This is the lowest beam of a small carriage that runs along an aquarium's pane. One is needed. Datum: midway between the drive axles, on the underside; u along the pane, v away from it, in mm.
- Drive axles, 5 mm, turn at (±24, 0).
- A gearmotor, 10 along u by 12, passes through at (0, 14.4).
- Two sprung arms straddle the part with 8.4 between their plates. Pivot pins, 3 mm, are at (±24, 26.2), each loaded with 12.5 N; stop pins, 3 mm, at (±19.1, 21.2).
- The piece below has 4.6 mm studs at (0, 0) and (0, 26.2).
- The beam above lies at 8, with 4.8 mm seats at u = ±16. A frame at 16 needs support at (±7, 26.2).
- M3 screws pass at (±8, 0) and (±7, 26.2).
- A magnet, 8 x 3, faces v = 53 at mid-height.
- Four 1 mm wires need tying near (10, 12.5).

So many interfaces in one plane, and only one piece to make: I print it in PA12 powder, which needs no supports and makes a fair plain bearing for slow axles.

The front is a beam 56 x 8 x 8 mm with 5.3 mm axle holes. The 8 mm height leaves the arms 0.2 mm above and below. A spine 14.4 mm wide runs back round the motor, whose pocket of 10.3 x 12.3 mm leaves 2 mm of wall on each side. It ends in a 7 mm crossbar for the pivot pins, with short lugs to the stop pins. All four pins sit in 3.1 mm holes.

Printed pitches scatter, so the first lower stud gets a round hole and the second a slot 5.4 mm long. Two studs on top locate the next beam. Pillars of 6 mm over the rear screws carry the upper frame, so tightening doesn't bend it. A tail brings the magnet to its place, and a 2 mm cleat with a window takes the wires' tie.

The part in FreeCAD (millimetres):

```python
"""Link frame."""

import math
import FreeCAD as App
import Part
from FreeCAD import Vector

SIDES = -1, 1
TANK_D = 230
GLASS = 5
INNER_D = TANK_D - 2 * GLASS
CORE_D = 80
GRID = 8  # pitch, width and height of the kit beams
KIT_HOLE = 4.8
EDGE = 0.3  # lead-in and edge chamfer of the printed pieces
FLOAT = 0.2  # end play of what turns
TYRE_D = 30  # an O-ring 21 x 4, as it lies stretched on its wheel
TYRE_SQUASH = 0.15  # on the glass and on the core
AXLE_Y = -INNER_D / 2 + TYRE_D / 2 - TYRE_SQUASH
AXLE_U = 3 * GRID
AXLE_HOLE = 5.3
CORE_V = -CORE_D / 2 - AXLE_Y
STUD_U = 2 * GRID  # studs that locate the beams on each other
STUD_D = 4.6
STUD_H = 2.5
STUD_SLOT = 5.4  # length of the seat for the second stud of each pair
PILLAR_D = 6  # under the back of the top frame
SPINE_W = 14.4  # the frames reach back round the travel motor
BAR_W = 7
MAGNET_D = 8  # in the link frame's tail; the board in the core finds the carriage by it
MAGNET_T = 3
MAGNET_V = CORE_V - 2.2  # its face
MAGNET_BOSS = 11, 5
MODULE = 1
AXLE_TEETH = 24
MOTOR_TEETH = 32
MOTOR_V = math.sqrt((MODULE * (AXLE_TEETH + MOTOR_TEETH) / 2) ** 2 - AXLE_U**2)
ARM_ANGLE = 45
ARM_L = 20  # pivot to rear axle
ARM_TAIL = 7  # pivot to stop pin
PIVOT_U = AXLE_U
PIVOT_V = CORE_V - TYRE_D / 2 + TYRE_SQUASH - ARM_L * math.sin(math.radians(ARM_ANGLE))
PIN_SEAT = 3.1
STACK_SCREWS = [(side * u, v) for u, v in ((GRID, 0), (7, PIVOT_V)) for side in SIDES]
STACK_HOLE = 3.4  # ISO 273 medium, so that the studs alone locate the beams
N20_W = 12
N20_H = 10
N20_PLAY = 0.3  # of the pockets
TIE_T = 1
WIRE_D = 1
CHUTE_U = 10
SMALL_TIE_W = 2.5
CLEAT = 2, 7  # thickness and width of the cleat that the carriage's wires are tied to
CLEAT_V = 12.5


def on_arm(side, length):
    """u, v of the point at this length along the left (-1) or right (1) arm."""
    return side * (PIVOT_U + length * math.cos(math.radians(ARM_ANGLE))), PIVOT_V + length * math.sin(math.radians(ARM_ANGLE))


STOP_PINS = [on_arm(side, -ARM_TAIL) for side in SIDES]
FOOT_STUDS = (0, 0), (0, PIVOT_V)  # locate the link frame


def pairs(u, v=0):
    return [(side * u, v) for side in SIDES]


def cylinders(places, diameter, height=GRID, z=0):
    """Upright cylinders that stand at this z."""
    return [Part.makeCylinder(diameter / 2, height, Vector(u, v, z)) for u, v in places]


def slot(start, end, width):
    """A bar with round ends about these two points, as high as a beam."""
    a, b = Vector(*start, 0), Vector(*end, 0)
    along = (b - a).normalize() * (width / 2)
    across = Vector(-along.y, along.x, 0)
    outline = Part.Wire([
        Part.LineSegment(a - across, b - across).toShape(),
        Part.Arc(b - across, b + along, b + across).toShape(),
        Part.LineSegment(b + across, a + across).toShape(),
        Part.Arc(a + across, a - along, a - across).toShape(),
    ])
    return Part.Face(outline).extrude(Vector(0, 0, GRID))


def beam():
    """As large as a seven-hole kit beam, with the front axles in its ends."""
    body = slot((-AXLE_U, 0), (AXLE_U, 0), GRID)
    return body.cut(cylinders(pairs(AXLE_U), AXLE_HOLE) + cylinders(STACK_SCREWS[:2], STACK_HOLE))


def spine():
    """What reaches back from a beam to the arms' pivots."""
    body = Part.makeBox(SPINE_W, PIVOT_V - GRID / 2, GRID, Vector(-SPINE_W / 2, GRID / 2, 0))
    body = body.fuse(slot((-PIVOT_U, PIVOT_V), (PIVOT_U, PIVOT_V), BAR_W)).removeSplitter()
    return body.cut(cylinders(STACK_SCREWS[2:], STACK_HOLE))


def stop_lugs():
    """From the arms' pivots to their stop pins."""
    return [slot(on_arm(side, -ARM_TAIL), on_arm(side, 0), BAR_W) for side in SIDES]


def stud_seats(places):
    """A round hole locates the first stud of a pair; the second only clocks the piece, in a slot that points at the first."""
    u, v = places[1]
    reach = (STUD_SLOT - KIT_HOLE) / 2
    return cylinders(places[:1], KIT_HOLE) + [slot((u, v - reach), (u, v + reach), KIT_HOLE)]


def end_edges(part):
    """The edges of a piece's lowest and highest faces."""
    return [e for e in part.Edges if min(abs(e.CenterOfMass.z), abs(e.CenterOfMass.z - GRID)) < 1e-4]


# tail for the magnet
tail = Part.makeBox(BAR_W, MAGNET_V - PIVOT_V - MAGNET_T, GRID, Vector(-BAR_W / 2, PIVOT_V, 0))

# cleat, with a window for its tie
cleat_u = CHUTE_U + WIRE_D / 2
cleat = Part.makeBox(CLEAT[0], CLEAT_V + CLEAT[1] / 2 - GRID / 2, GRID, Vector(cleat_u, GRID / 2, 0))
window_w = TIE_T + 0.5
window_h = SMALL_TIE_W + 1
cleat = cleat.cut(Part.makeBox(
    CLEAT[0], window_w, window_h,
    Vector(cleat_u, CLEAT_V - CLEAT[1] / 2 - window_w, (GRID - window_h) / 2),
))

frame = beam().multiFuse([spine()] + stop_lugs() + [tail, cleat]).removeSplitter()

pocket_u = N20_H + N20_PLAY
pocket_v = N20_W + N20_PLAY
pocket = Part.makeBox(pocket_u, pocket_v, GRID, Vector(-pocket_u / 2, MOTOR_V - pocket_v / 2, 0))
pin_seats = cylinders(pairs(PIVOT_U, PIVOT_V) + STOP_PINS, PIN_SEAT)
frame = frame.cut([pocket] + pin_seats + stud_seats(FOOT_STUDS)).removeSplitter()
frame = frame.makeChamfer(EDGE, end_edges(frame))

frame = frame.fuse(cylinders(pairs(STUD_U), STUD_D, STUD_H, GRID)).removeSplitter()
stud_tops = [e for e in frame.Edges if abs(e.CenterOfMass.z - GRID - STUD_H) < 1e-4]
frame = frame.makeChamfer(EDGE, stud_tops)

frame = frame.fuse(cylinders(STACK_SCREWS[2:], PILLAR_D, GRID + EDGE, GRID - EDGE)).removeSplitter()
frame = frame.cut(cylinders(STACK_SCREWS[2:], STACK_HOLE, 2 * GRID)).removeSplitter()

magnet_face = Vector(0, MAGNET_V, GRID / 2)
inward = Vector(0, -1, 0)
frame = frame.fuse(Part.makeCylinder(MAGNET_BOSS[0] / 2, MAGNET_BOSS[1], magnet_face, inward)).removeSplitter()
magnet_r = (MAGNET_D + FLOAT) / 2
seat = Part.makeCylinder(magnet_r, MAGNET_T, magnet_face, inward)
# the 90 degree countersink runs to its tip, below the floor of the seat
countersink = Part.makeCone(magnet_r + EDGE, 0, magnet_r + EDGE, magnet_face, inward)
frame = frame.cut(seat.fuse(countersink)).removeSplitter()

result = frame
Part.show(result)
```
